An optical sensor needs infrared light at about 850 nm, sent level into a prism beside it. The lamp is soldered to a circuit board through two pads 2.54 mm apart. From the line through the pads, the prism's upright entry face stands 7.5 mm away; its window is 3 mm high and centred 2 mm above the board. The lamp gets pulses of 5 to 10 mA from a supply that sinks to 2.1 V, so it must light well below that. Each of 200,000 devices a year takes one.

A standard 3 mm infrared LED fits the window exactly, and a catalogue part is the cheapest source of light. This one drops 1.3 V at 5 mA, which leaves 0.8 V for its resistor on spent cells, and it stands 50 mA.

It lies on its side, so that the beam runs level. The two leads rise from the pads to 2 mm and bend toward the prism. The body starts 2 mm from the pads and is 5.3 mm long, so its rounded tip ends 7.3 mm out, 0.2 mm short of the prism, and little light is lost.

The 3.8 mm collar at the back has a radius of 1.9 mm, so at this height it just clears the board by 0.1 mm. The leads are 0.4 mm thick and easy to form before soldering.

The model, in CadQuery:

```python
"""LED. It lies on the board and shines into the prism."""

import cadquery as cq

LED_Z = 2
LED_D = 3
LED_L = 5.3
LED_PITCH = 2.54

led = (
    cq.Workplane("YZ", origin=(-2, 0, LED_Z))
    .circle(LED_D / 2)
    .extrude(-LED_L)
    .faces("<X")
    .edges()
    .fillet(1.4)
)
flange = cq.Workplane("YZ", origin=(-2, 0, LED_Z)).circle(3.8 / 2).extrude(-1)

legs = (
    cq.Workplane("XY")
    .rarray(1, LED_PITCH, 1, 2)
    .rect(0.4, 0.4)
    .extrude(LED_Z)
)
bent_legs = (
    cq.Workplane("XY", origin=(-1, 0, LED_Z - 0.2))
    .rarray(1, LED_PITCH, 1, 2)
    .rect(2.4, 0.4)
    .extrude(0.4)
)

result = led.union(flange).union(bent_legs).union(legs)
```
